Please design the moving jaw of the clamp that hangs a 2.5 kg instrument head on a microscope's plate. It pulls up against the plate's underside with 0.9 kN.

Take the stud's axis as datum, x toward the plate, y along its edge. The 6 mm stud comes through from below. Its round head is 9.4 mm across and 2 mm high, with two flats 7 mm apart, and the jaw must stop it turning. The plate's edge stands at x = 5. Above the jaw is the bracket's flat heel, from x = -6.5 to 5 and y = -9.5 to 24.5. A tongue on its back, flush with it underneath, reaches x = -9 from y = 10.5 to 20.5. In the heel, at x = 0, y = 15.5, is a bored hole of 8 mm, 24 mm deep, free for guiding. The jaw travels 12 mm down from contact with the heel. It must neither turn nor load the stud in bending. The lab wipes it down. We need 300 a year.

The plate is gripped to one side of the stud, so the pull tries to tip the jaw. I put the gripping lip at x = 9 to 14, which starts 4 mm inside the plate's edge. Its middle has a lever of 11.5 mm: 0.9 kN x 11.5 mm = 10.4 N m.

A post of 7.95 mm, 23 mm high, takes that moment in the bracket's hole and also stops rotation. With the jaw fully open, 11 mm of it is still engaged. Bending stress at its root is 10,400 / 49 = 210 MPa, too close to the yield of common aluminium, so the jaw is quenched and tempered 42CrMo4. Post and plate are milled from one piece and plated with 5 µm of chemical nickel. Blackening would keep rust off only while it is oiled, and the lab's wiping takes the oil away. All sizes here include the nickel: the post is milled to 7.94 mm, measures 7.95 mm when plated, and has 0.05 mm of play in its hole.

The plate is 5 mm thick and 34 mm wide, and thins toward the toe underneath. A slot 7.06 mm wide and 2 mm deep sinks the stud's head flush and holds its flats. A second, narrow lip runs along the back edge, 0.3 mm clear of the heel's tongue.

The model, in OpenSCAD:

```openscad
// Clamp jaw. The origin lies on the stud's axis, in the face between the two lips. Sizes include 5 µm of chemical nickel.

$fn = 96;
eps = 0.01;

BREAK = 0.4;
CASE = 88;
GRID_X = 36;
Y_FACE = -GRID_X;
BLOCK_LONG = 35;
HEIGHT_SCREW_X = 26;
BRACKET_HALF = 17;
BRACKET_Y = Y_FACE + CASE + BLOCK_LONG - BRACKET_HALF;
SLOT_Y = Y_FACE + CASE + HEIGHT_SCREW_X - BRACKET_Y;
STUD_Y = -7.5;
STUD = 6;
JAW_BACK = -11;
JAW_FRONT = 14;
JAW_THICK = 5;
JAW_LIP = 1;
JAW_TOE = 5;
JAW_HEEL = 1.7;
JAW_TAPER = [5, 1.7];
GUIDE_HOLE = 8;
POST_HIGH = 23;
POST_Y = SLOT_Y - STUD_Y;
POST = GUIDE_HOLE - 0.05;
STUD_HEAD_HIGH = 2;
STUD_FLATS = 7;
STUD_SEAT = STUD + 0.03;
STUD_SLOT = [-STUD_FLATS / 2 - 0.03, STUD_FLATS / 2 + 0.03, -6, 6, 2.5];
JAW_SIDES = [-BRACKET_HALF - STUD_Y, BRACKET_HALF - STUD_Y];

// A rounded rectangle between its limits: [u0, u1, v0, v1, r].
module span(s) {
    r = s[4];
    translate([s[0] + r, s[2] + r])
        offset(r = r)
            square([s[1] - s[0] - 2 * r, s[3] - s[2] - 2 * r]);
}

module body() {
    translate([0, JAW_SIDES[1], 0])
        rotate([90, 0, 0])
            linear_extrude(2 * BRACKET_HALF)
                polygon([
                    [JAW_BACK, -JAW_THICK],
                    [JAW_TAPER[0], -JAW_THICK],
                    [JAW_FRONT, JAW_TAPER[1] - JAW_THICK],
                    [JAW_FRONT, JAW_LIP],
                    [JAW_FRONT - JAW_TOE, JAW_LIP],
                    [JAW_FRONT - JAW_TOE, 0],
                    [JAW_BACK + JAW_HEEL, 0],
                    [JAW_BACK + JAW_HEEL, JAW_LIP],
                    [JAW_BACK, JAW_LIP]
                ]);
}

// The guide post, rooted in the jaw and chamfered at its top.
module post() {
    translate([0, POST_Y, 0])
        rotate_extrude()
            polygon([
                [0, -1],
                [POST / 2, -1],
                [POST / 2, POST_HIGH - BREAK],
                [POST / 2 - BREAK, POST_HIGH],
                [0, POST_HIGH]
            ]);
}

difference() {
    union() {
        body();
        post();
    }

    // Slot for the stud's head
    translate([0, 0, -JAW_THICK - eps])
        linear_extrude(STUD_HEAD_HIGH + eps)
            span(STUD_SLOT);

    // Stud hole
    translate([0, 0, -JAW_THICK - eps])
        cylinder(d = STUD_SEAT, h = JAW_THICK + 2 * eps);
}
```
